Two doors close the front of a gas-tight pod cabinet, one above the other. Between their openings a cross rail has to give both of them something to seal on.

- Spans 880 mm between the jambs, flush with their front faces
- The openings' edges lie 37.5 mm above and below the rail's middle; a pod passes the lower opening's top edge with only 3 mm to spare
- Each door's hollow seal bears 9 to 26 mm from the middle, and a second, lower bulb, which takes a slam, reaches to 36 mm
- The seals are squeezed by 4 mm and push on the rail with about 125 N in all
- Two rack posts, 150 mm to each side of the cabinet's centre, stand 30 mm behind the front face and are tied to the rail
- Wiped with the chamber; no pockets that hold water
- Yearly need: 120

Both seals need a flat, continuous face, so the rail is a single channel of 1.5 mm 304 sheet, laser-cut, folded twice and TIG-welded between the jambs.

The face is 75 mm high and flat to 34.5 mm from the middle. The sealing bulbs lie well inside that, and only the rounded edges of the slam bulbs, which reach 36 mm, run over the bends. It cannot grow, because the pods already pass the opening below with 3 mm to spare.

Both flanges run back 30 mm, to the front of the posts, where they are welded. They give the openings rounded edges and make the thin face stiff. The section has about 16,700 mm⁴, so 125 N spread over 880 mm bows it by 5 × 125 × 880³ / (384 × 200,000 × 16,700) = 0.3 mm, even without the posts' help. The seals are squeezed by 4 mm and follow that.

The channel is open at the back, so it can be wiped and holds no trapped water.

The part in CadQuery (millimetres):

```python
"""Middle rail."""

import cadquery as cq

SHEET = 1.5
WIDTH = 1000
JAMB = 60
MID_RAIL = 75
FRAME_D = 30
OPENING = WIDTH - 2 * JAMB

inside = (
    cq.Workplane("XY", origin=(0, SHEET, 0))
    .box(OPENING, FRAME_D - SHEET, MID_RAIL - 2 * SHEET, centered=(True, False, True))
    .edges("|X and <Y")
    .fillet(SHEET)
)

rail = (
    cq.Workplane("XY")
    .box(OPENING, FRAME_D, MID_RAIL, centered=(True, False, True))
    .edges("|X and <Y")
    .fillet(2 * SHEET)
    .cut(inside)
)

result = rail
```
